Rear cross piece of a flat drawer, under which a glass plate slides out for washing. Height zero is the surface that the drawer runs on; x counts from the middle.

- Drawer sides: end rebates 10 mm long, 435 mm between their bottoms. Their tops are at 15.5 mm.
- Glass: 427 mm wide, top face at 6 mm, weight 6 N. It must pass below, but not slip out when the drawer hangs front up.
- Two felt pads, 20 x 10 x 6 mm, centred at x = ±203, press on the glass. Each is to be squeezed by 1.2 mm.
- Box's back wall: 1 mm behind the shut drawer, with 5 mm magnet discs at x = ±178, height 10.9 mm, standing 0.3 mm proud. Matching 5 x 3 discs must face them across 0.4 mm, and pull about 10 N in all.
- Yearly number: 1,500.

A rail that reached the floor would trap the glass, so this one bridges it. Its underside is at 6.3 mm, 0.3 mm above the plate, and its top is level with the sides. That makes a cedar strip 435 x 10 x 9.2 mm, glued into the sides' rebates.

The pads need a fixed height to press from. With the glass at 6 mm and a pad squeezed from 6 to 4.8 mm, the housing's roof belongs at 10.8 mm, so I cut it 4.5 mm deep. It is 20.3 mm long and runs through the rail's full 10 mm, which a router does in one pass. Whether the felt's friction holds 6 N needs a hanging test.

The magnet seats in the back face are 5.2 mm across and 2.7 mm deep. The 3 mm discs stand out 0.3 mm, and with 0.3 mm on the wall's side, 0.4 mm remains of the 1 mm gap.

The model, in CadQuery:

```python
"""Drawer back rail. z = 0 is 3 mm below the surface that the drawer runs on."""

import cadquery as cq

WIDTH = 466
WALL = 11
SILL = 19                                   # underside of the front wall
FIT = 0.3
PLY = 3
PLAY = 0.5
INNER_W = WIDTH - 2 * WALL
RAIL = 10
DRAWER_W = INNER_W - 2 * PLAY
DRAWER_TOP = SILL - PLAY
DRAWER_REBATE = 7
GLASS = 2
FLOOR_PLAY = 1                              # under the floor, which sags with the glass on it
CROSS_L, FLOOR_TOP = DRAWER_W - 2 * (WALL - DRAWER_REBATE), 2 * PLY + FLOOR_PLAY
GROOVE_TOP = FLOOR_TOP + GLASS + FIT
PAD_X, PAD_L, PAD_T, PAD_SQUEEZE = 203, 20, 6, 1.2  # medium wool felt (SAE F-5) under the back rail presses on the glass and keeps it in
PAD_Z = FLOOR_TOP + GLASS - PAD_SQUEEZE
CATCH_X, CATCH_D = 178, 5                   # neodymium discs: place from the middle, and diameter
REAR_SEAT = 2.7                             # two pairs in back rail and back wall, 0.4 apart, draw the drawer home with 10 N
FIX_Z = (GROOVE_TOP + DRAWER_TOP) / 2
CLEAR = 0.2

SIDES = (-1, 1)

pads = (
    cq.Workplane("XY", origin=(0, 0, GROOVE_TOP))
    .pushPoints([(s * PAD_X, 0) for s in SIDES])
    .box(PAD_L + FIT, RAIL, PAD_Z + PAD_T - GROOVE_TOP, centered=(True, False, False))
)

rear_seats = (
    cq.Workplane("XZ", origin=(0, RAIL, FIX_Z))
    .pushPoints([(s * CATCH_X, 0) for s in SIDES])
    .circle((CATCH_D + CLEAR) / 2)
    .extrude(REAR_SEAT)
)

rail = (
    cq.Workplane("XY", origin=(0, 0, GROOVE_TOP))
    .box(CROSS_L, RAIL, DRAWER_TOP - GROOVE_TOP, centered=(True, False, False))
    .cut(pads)
    .cut(rear_seats)
)

result = rail
```
